The sensing head of a small quadcopter has an open front, and the customer wants it closed by a dark, glossy window. Behind it an infrared lamp looks ahead.

Measured from the centre of the opening, and rearward from the head's front rim:

- Opening: 30.5 × 13.5 mm with fully round ends.
- Stops above and below, at 4 mm either side of centre, begin 1.5 mm behind the rim. Each backs the pane over a face 1 mm wide and 1.5 mm high. The pane is glued to the head's lower half only, as the upper half is screwed on afterwards.
- Lamp: 5 mm in diameter, on the centre, its domed tip 0.4 mm behind the rim. Its beam must leave unweakened.
- The pane must not stand proud of the rim, where it would be scratched.
- Fingers press on it when the head is fitted or pulled off. Use is outdoors, 0 to 40 °C.
- 100,000 a year.

A flat plate 1.2 mm thick does the job. Against the stops, its face lies 0.3 mm behind the rim, so the rim takes the scratches. It measures 30.4 × 13.4 mm, which leaves 0.05 mm all round: enough to drop in, and too little to show.

The material is polycarbonate, injection moulded. It takes a glossy surface from the mould and does not crack under a finger.

Glue on the stops alone would not surely hold it. They stand close together, so a finger near one end tips the pane about them: 20 N at 12 mm from the centre pulls with 20 × (12 − 4) / 8 = 20 N on the far lower stop, or 13 MPa on its 1.5 mm² of glue. The glue therefore also runs along the pane's lower edge, where the straight 17 mm add 17 × 1.2 = 20 mm². The half of this away from the finger is centred about as far out as the far stop, and by itself takes the 20 N at 20 / 10 = 2 MPa. The glue is laid on the opening's lower wall before the pane goes in from the front, so that the pane pushes any surplus back, out of sight.

A dark plate could pass infrared if its pigment were chosen for it, but every batch would then need checking. A plain hole removes the question. It is 5.3 mm in diameter round the 5 mm lamp, and opens at 45° to 6.3 mm at the front, so that its edge does not clip the beam.

With no ribs or bosses, the back stays free for the gate, and the visible face carries no gate mark. It does carry a weld line, where the melt meets again after parting round the hole, and dark gloss shows it. A gate close below the hole keeps the line to the 4 mm or less between the hole and the upper edge, and a mould at about 100 °C makes it fainter.

The part in FreeCAD (millimetres):

```python
"""Head pane. The head's dark front, along z from its back."""

import math
import FreeCAD as App
import Part
from FreeCAD import Vector

HEAD_WALL = 1.05
HEAD = [(-42.6, 16.3, 7.8), (-20.5, 16.75, 8), (-4, 15, 5.8)]
EMITTER_HOLE = 5.5


def slope(angle):
    return math.tan(math.radians(angle))


def peg(x, y, d, root, tip, draft):
    """A round boss or core pin of diameter d at its tip, growing by the draft toward its root."""
    base, axis, length = Vector(x, y, root), Vector(0, 0, tip - root), abs(tip - root)
    if draft:
        return Part.makeCone(d / 2 + length * slope(draft), d / 2, length, base, axis)
    return Part.makeCylinder(d / 2, length, base, axis)


PANE_T = 1.2

_, w, h = HEAD[0]
r = h - HEAD_WALL - 0.05  # glued along its lower edge and on the lower stops
end = w - HEAD_WALL - 0.05
c = end - r
outline = Part.Wire([
    Part.LineSegment(Vector(-c, -r, 0), Vector(c, -r, 0)).toShape(),
    Part.Arc(Vector(c, -r, 0), Vector(end, 0, 0), Vector(c, r, 0)).toShape(),
    Part.LineSegment(Vector(c, r, 0), Vector(-c, r, 0)).toShape(),
    Part.Arc(Vector(-c, r, 0), Vector(-end, 0, 0), Vector(-c, -r, 0)).toShape(),
])
pane = Part.Face(outline).extrude(Vector(0, 0, PANE_T))
pane = pane.cut(peg(0, 0, EMITTER_HOLE - 0.2, -1, 2, 0))
pane = pane.cut(peg(0, 0, EMITTER_HOLE - 0.2, PANE_T + 0.1, PANE_T - 0.5, 45))

result = pane
Part.show(result)
```
